We need a weather cover for the avionics on a drone's hub, 120 a year, used in sun and rain. Heights count from the hub plate, positions from its centre, y forward. The rim follows the plate's edge, which lies 144 to 170 mm from the centre, on foam squeezed to 2 mm. Six arms leave the hub at 0, 50, 130, 180, 240 and 300 degrees from +x: the edge crosses each squarely, 42 mm wide and 170 from the centre, and runs straight from one to the next, with corners of 16 mm radius. M3 posts hold the cover: 25 mm high at radii of 143 mm (25 and 155 degrees from +x), 123.7 (90) and 137.7 (210 and 330), and 15 mm high at 137.7 (270). A 0.5 mm nylon washer lies under the head of each post's screw. Below are a computer 88 x 52 mm and 22 high at y = 90, a controller 44 x 70 with its top at 26 mm in the middle, and a radio 66 x 46 and 18 high at y = -87. On top it carries a 96 mm satellite puck at the centre, with four M3 threads on a 70 mm circle and a lead in its middle, and two 54 x 16 mm blade aerials at x = ±100 with 6.35 mm studs.

At 120 a year I form this from sheet over a single tool instead of paying for an injection mould. ASA stands up to sunlight. The wall is 1.5 mm.

Forming needs a shape that lifts off its tool, so the skirt leans in 12 degrees and the shoulder has a 4 mm radius. The roof rises from about 31 mm at the edge, or 19 in the scoop over each arm, to 37 where the puck's pedestal begins, which clears the computer and the controller. A round pedestal lifts the puck's seat to 50.8 mm, and flat-topped rises at 41.7 mm seat the blade aerials. Two taller bumps flank the puck, and a flute runs from it to the rear.

At five posts the sheet dips into wells, and at the short rear post into a wider notch, so that the screws clamp it directly on the posts. Rain stands 4 to 5 mm deep in the five wells, and the nylon washers keep it out of the screw holes. Holes are drilled in a jig after trimming: 3.4 mm for screws, 6.5 for studs and 20 for the puck's lead.

The model, in build123d:

```python
"""Canopy."""

import math
from build123d import *

HUB_R = 170
BEARINGS = (0, 50, 130, 180, 240, 300)  # directions of the arms from +x
GAPS = [((a + b) / 2, b - a) for a, b in zip(BEARINGS, (*BEARINGS[1:], 360))]  # middle and angle of each bay
HUB_CORNER_R = 16
M3_CLEAR = 3.4
SMA_HOLE = 6.5
BRACKET_W = 42
CANOPY_WALL, RIM_Z, SKIRT_DRAFT, SHOULDER_Z, CROWN_Z, SHOULDER_R = 1.5, 2, 12, 29, 41, 4
WELL_WALL = 1.77  # the sheet draws less in the screw wells
SCOOP_R, SCOOP_Z, SCOOP_SLOPE = 110, 18, 16
PEDESTAL_R, PEDESTAL_Z, BUMP_Z, BUMP_DRAFT = 82, 50.8, 28, 20
GUARD_X, GUARD, GUARD_Z = 57, (66, 36), 67  # a bump on each side of the puck
WELL_IN, WELL_D, NOTCH_W, NOTCH_R = 20, 12, 24, 2.5
FLUTE_R, FLUTE = 3.5, [(45, 56.4), (70, 38.2), (134, 33.2)]  # a flute runs from the puck down to the notch: distance aft, height of its axis
POSTS = (25, 25, 25, 25, 15, 25)  # the canopy's standoffs; the short one is under the rear notch
PUCK_D = 96
PUCK_PCD = 70
PUCK_WAY = 20
BLADE_AERIAL_AT, BLADE_AERIAL, BLADE_PAD_Z = (100, 0), (54, 16, 10), 41.7
X = Vector(1, 0, 0)
UP = (Align.CENTER, Align.CENTER, Align.MIN)
CUT = Mode.SUBTRACT


def polar(r, angle):
    return r * math.cos(math.radians(angle)), r * math.sin(math.radians(angle))


def circle_of(pcd, count=4, start=45):
    return [polar(pcd / 2, start + 360 * k / count) for k in range(count)]


def turned(points, mode=Mode.ADD):
    """Revolves (radius, z) points about z."""
    with BuildSketch(Plane.XZ) as half:
        Polygon(*points, align=None)
    revolve(half.sketch, Axis.Z, mode=mode)


def bay_edge(angle):
    """From the hub's centre to the plates' edge, between two arms that stand that far apart."""
    return polar(HUB_R, angle / 2)[0] + polar(BRACKET_W / 2, angle / 2)[1]


def spot(place, *at):
    return (place * Pos(*at)).position


WELLS = [polar(bay_edge(angle) - WELL_IN, middle) for middle, angle in GAPS]


def hub_outline(inset=0):
    with BuildSketch() as outline:
        Polygon(*[tuple(spot(Rot(0, 0, b), HUB_R, side * BRACKET_W / 2, 0))[:2] for b in BEARINGS for side in (-1, 1)], align=None)
        fillet(outline.vertices(), HUB_CORNER_R)
        if inset:
            offset(amount=-inset)
    return outline.sketch


BLADE_PADS = [(side * BLADE_AERIAL_AT[0], BLADE_AERIAL_AT[1]) for side in (1, -1)]


def bump(place, length, width, top, wall):
    """A drafted, round-edged rise in the canopy."""
    with BuildPart() as rise:
        with BuildSketch(Plane.XY.offset(BUMP_Z - 4)):
            with Locations(place):
                SlotOverall(length + 3 - 2 * wall, width + 3 - 2 * wall)
        extrude(amount=top - wall - BUMP_Z + 4, taper=BUMP_DRAFT)
        fillet(rise.edges().group_by(Axis.Z)[-1], 2.5 - wall)
    return rise.part


def flute(wall):
    with BuildPart(mode=Mode.PRIVATE) as groove:
        with BuildLine() as path:
            FilletPolyline(*[(0, -aft, z) for aft, z in FLUTE], radius=4 * FLUTE_R)
        with BuildSketch(Plane(origin=path.line @ 0, x_dir=X, z_dir=path.line % 0)):
            Circle(FLUTE_R + wall)
        sweep()
    return groove.part


def canopy_body(wall):
    """The canopy's outside, or with a wall the tool that it is formed over."""
    floor = 0 if wall else WELL_WALL
    rises = [bump(Pos(side * GUARD_X, 0) * Rot(0, 0, 90), *GUARD, GUARD_Z, wall) for side in (-1, 1)]
    rises += [bump((x - math.copysign(8, x), y), BLADE_AERIAL[0] + 28, BLADE_AERIAL[1] + 14, BLADE_PAD_Z, wall) for x, y in BLADE_PADS]  # they run into the guards
    with BuildPart() as shell:
        extrude(Pos(0, 0, RIM_Z) * hub_outline(wall), CROWN_Z + 1, taper=SKIRT_DRAFT)
        turned([(0, 0), (HUB_R + 5, 0), (HUB_R + 5, SHOULDER_Z - wall), (PUCK_WAY, CROWN_Z - wall), (0, CROWN_Z - wall)], Mode.INTERSECT)
        with Locations(*[Rot(0, 0, b) * Pos(HUB_R, 0, SCOOP_Z) * Rot(0, SCOOP_SLOPE, 0) * Pos(-35, 0, SCOOP_R) * Rot(0, -90, 0) for b in BEARINGS]):
            Cylinder(SCOOP_R + wall, 110, mode=CUT)  # a scoop over each arm
        skirt = shell.faces().filter_by(lambda f: 0 < f.normal_at().Z < 0.5).edges()
        fillet([e for e in skirt if min(v.Z for v in e.vertices()) > RIM_Z + 1], SHOULDER_R - wall)
        with Locations((0, 0, BUMP_Z - wall)):
            Cone(PEDESTAL_R - wall / 3, PUCK_D / 2 + 3 - wall / 3, PEDESTAL_Z - BUMP_Z, rotation=(0, 0, 90), align=UP)
        add(rises)
        with Locations(*[(x, y, post + floor) for (x, y), post in zip(WELLS, POSTS) if post == max(POSTS)]):
            Cone(WELL_D / 2 + 0.4 * wall, WELL_D / 2 + 0.4 * wall + 10, 10, align=UP, mode=CUT)
        with BuildSketch(Plane.XY.offset(min(POSTS) + floor)):
            with Locations((0, WELLS[4][1] - WELL_IN)):
                RectangleRounded(NOTCH_W + 1.4 * wall, 2 * WELL_IN + WELL_D + 1.4 * wall, 5 + 0.7 * wall)
        with BuildSketch(Plane.XY.offset(min(POSTS) + floor + 22)):
            with Locations((0, WELLS[4][1] - WELL_IN)):
                RectangleRounded(NOTCH_W + 1.4 * wall + 16, 2 * WELL_IN + WELL_D + 1.4 * wall + 16, 13 + 0.7 * wall)
        loft(mode=CUT)
        if not wall:
            fillet(shell.edges(Select.NEW), NOTCH_R)
        add(flute(wall), mode=CUT)
    return shell.part


CANOPY_HOLES = [(0, 0, PEDESTAL_Z, PUCK_WAY), *[(x, y, PEDESTAL_Z, M3_CLEAR) for x, y in circle_of(PUCK_PCD)], *[(x, y, BLADE_PAD_Z, SMA_HOLE) for x, y in BLADE_PADS],
                *[(x, y, post + WELL_WALL, M3_CLEAR) for (x, y), post in zip(WELLS, POSTS)]]

outside, room = canopy_body(0), canopy_body(CANOPY_WALL)
with BuildPart() as canopy:
    add(outside)
    add(room, mode=CUT)
    for size in (PUCK_WAY, SMA_HOLE, M3_CLEAR):
        with Locations(*[(x, y, z) for x, y, z, d in CANOPY_HOLES if d == size]):
            Cylinder(size / 2, 4 * CANOPY_WALL, mode=CUT)

result = canopy.part
```
